A spraying drone's arm folds by hand about an upright steel pin. The aluminium lug on the arm needs a bearing at each end of its bore.

- Pin: 5.95 mm diameter.
- Lug: 16 mm high, bore 8.0 mm, rounded end 13 mm across. One bearing enters from each face.
- The fork's cheek above, and a stainless thrust ring below, each stand 0.8 mm from the lug's face. The lug itself must not rub on them.
- Springs press the stack together with 1,600 N along the pin. Friction should hold the arm on a 10 degree slope, which asks 0.9 N m, yet let a hand fold it.
- Motion: up to 135 degrees, several times a day, in dust and spray.
- 4,000 a year.

The bearing has two jobs: to guide the pin, and to rub under 1,600 N without galling. Free-cutting brass does both against steel and aluminium, and turns quickly.

A flange 0.8 mm thick fills the gap to the cheek. At 12.8 mm across it stays inside the lug's round end and offers 100 mm², so the springs press it with 16 MPa. With friction of 0.2 at a mean radius of 4.9 mm, two flanges give about 3 N m: three times what the slope asks, and easy at the end of an arm.

The sleeve is 8.03 mm outside for a light press, with a 0.5 mm lead-in. It is 6 mm long, so two leave 4 mm free between them. The bore of 6.03 mm leaves room for the press to close it a little. Bore and outside are cut in one chucking so that they run true; the flange is faced afterwards in a collet.

The model, in CadQuery:

```python
"""Hinge bush."""

import cadquery as cq


def half_section(rows):
    """The closed outline that a turned piece is revolved from: rows of (diameter, place along the axis)."""
    return cq.Workplane("XZ").polyline([(d / 2, z) for d, z in rows]).close()


PIN_D = 6
BUSH_D, BUSH_L, BUSH_FLANGE, BUSH_FLANGE_T = 8, 6, 12.8, 0.8
BUSH_OUTSIDE = [(BUSH_D - 0.37, -BUSH_L), (BUSH_D + 0.03, 0.5 - BUSH_L), (BUSH_D + 0.03, 0), (BUSH_FLANGE, 0), (BUSH_FLANGE, BUSH_FLANGE_T)]
BUSH_BORE = PIN_D + 0.03

result = half_section(
    [(BUSH_BORE, -BUSH_L), *BUSH_OUTSIDE, (BUSH_BORE, BUSH_FLANGE_T)]
).revolve(360, (0, 0, 0), (0, 1, 0))
```
